Inside each end of a cabinet's aluminium hood, one of these rests on the top edge of a side wall, so that the wall carries the hood and the ceiling that hangs beneath it, about 30 N a side. From the middle ceiling screw, at the ceiling's upper face, the M4 screws come up from below 180 mm apart, the ceiling ends 12.3 mm outboard, the wall's top edge lies at the same height from 13 to 22 mm outboard and runs 220 mm each way, and the hood's end plate is 23 mm outboard. One of the two also takes the M4 earth stud for the hood; the place is dry, and 1,200 are needed a year.

The wall's edge and the ceiling's face are level, so one flat leg can lie across both. I fold an angle from 1.5 mm 5052, the metal that welds to the hood's end. The flat leg is 34 mm wide. It bears on 7 of the wall edge's 9 mm, as far as the bend, whose 3 mm outer radius lifts it clear of the rest, and laps 23 mm over the ceiling. The upright leg, 20 mm high, lies against the end plate for welding.

At 420 mm long it rests on the wall over its full length and reaches 30 mm past the outer screws. Three 5.4 mm holes take pressed-in M4 nuts, since nobody can hold a loose nut inside the closed hood. Both copies have the 4 mm hole for the earth stud, 90 mm from the middle, so there is only one part to stock. The powder coat is masked at nuts and stud.

The part in CadQuery (millimetres):

```python
"""Ledge. Angle inside a hood end: it lies on the wall and carries the ceiling"""

import cadquery as cq

HALF = 737 / 2
AL = 1.5
CLINCH_M4 = 5.4
LEDGE_L = 420
LEDGE_W = 34
LEDGE_X = 344
LEDGE_PITCH = 180
LEDGE_EARTH = (0, LEDGE_PITCH / 2)

out = HALF - AL - LEDGE_X
ledge = (
    cq.Workplane("XZ")
    .polyline([
        (out, 20),
        (out, 0),
        (out - LEDGE_W, 0),
        (out - LEDGE_W, AL),
        (out - AL, AL),
        (out - AL, 20),
    ])
    .close()
    .extrude(LEDGE_L / 2, both=True)
    .edges(cq.selectors.NearestToPointSelector((out, 0, 0)))
    .fillet(2 * AL)
    .edges(cq.selectors.NearestToPointSelector((out - AL, 0, AL)))
    .fillet(AL)
)
ledge = (
    ledge.copyWorkplane(cq.Workplane("XY", origin=(0, 0, AL)))
    .rarray(1, LEDGE_PITCH, 1, 3)
    .hole(CLINCH_M4)
    .pushPoints([LEDGE_EARTH])
    .hole(2 * 2)
)

result = ledge
```
